The front axle of our skidder rocks about a lengthwise pin, and something must stop it at 15 degrees on each side. Design that stop; we use 300 a year.

Take x from the axle's centre and z from the ground. The frame's side is a 20 mm plate, inner face 480 from the centre line. Over the axle it is notched up to z 1,177.5 for x within 200. A deck strip of 175 × 20 closes it at z 1,370. Two cross beams, 100 wide, stand at x -320 and 320 with their tops at z 1,167.5. The axle's beam is 220 wide, and at 15 degrees its top touches z 1,167.5 at the side's inner face.

With one wheel carrying the whole 80 kN axle load, the stop takes about 210 kN. Back-blading also bends the notched side with 75 kNm, and it has little to spare.

The stop sits exactly where the notched side lacks a bottom flange, so one plate can do both jobs. Without a flange, side and deck would see about 337 MPa from 75 kNm, close to the yield of S355. A flange 90 wide and 30 thick brings that to 123 MPa.

I make it 750 long, so that it spans the notch and lies on both cross beams, ending 5 past their outer faces. Resting on the beams sets its underside at z 1,167.5 without measuring. It reaches 10 below the notch's edge, so the axle meets this plate first.

The blow of 210 kN enters the weld to the side over little more than the axle's 220, at about 1 kN per mm. Back-blading asks more of the weld's ends: at 75 kNm the flange holds about 290 kN, which must pass to the side over the 175 beyond the notch, 1.7 kN per mm. A fillet with a throat of 8 along the whole top edge takes that at 207 MPa, where about 240 is allowed in S355. Towards its ends the plate narrows from 90 to 30, so that the flange's force leaves it gradually.

It is laser-cut from S355 plate and welded in. The outline is symmetrical, so left and right are the same.

The model, in OpenSCAD:

```openscad
// Rock stop. Lies on both cross beams, and is the frame's bottom flange over the axle's notch.
//
// Here y = 0 is the side's inner face, and z = 0 the plate's underside, 1,167.5 above the ground.

$fn = 180;

// Half an outline, completed by its image across the second axis.
function about_v(half) = concat(
    half,
    [for (i = [len(half) - 1 : -1 : 0]) [-half[i][0], half[i][1], half[i][2]]]
);

rock_stop = about_v([[375, 0, 0], [375, 30, 20], [240, 90, 100]]);  // inward from the frame's side
rock_stop_t = 30;

function spot(p) = [p[0], p[1]];
function unit(v) = v / norm(v);

// The points of a corner that turns to the left by an arc of radius r.
function corner(before, p, after, r) =
    let (
        into = unit(p - before),
        out = unit(after - p),
        angle = atan2(cross(into, out), into * out),
        heading = atan2(into[1], into[0]),
        centre = p - into * r * tan(angle / 2) + r * [-into[1], into[0]],
        steps = ceil(angle * $fn / 360)
    )
    r == 0 ? [p] : [
        for (i = [0 : steps])
            let (a = heading + angle * i / steps)
            centre + r * [sin(a), -cos(a)]
    ];

// A convex, counterclockwise polygon. A point's third number rounds that corner.
module outline(points) {
    n = len(points);
    polygon([
        for (k = [0 : n - 1])
            each corner(
                spot(points[(k + n - 1) % n]),
                spot(points[k]),
                spot(points[(k + 1) % n]),
                points[k][2]
            )
    ]);
}

linear_extrude(height = rock_stop_t)
    outline(rock_stop);
```
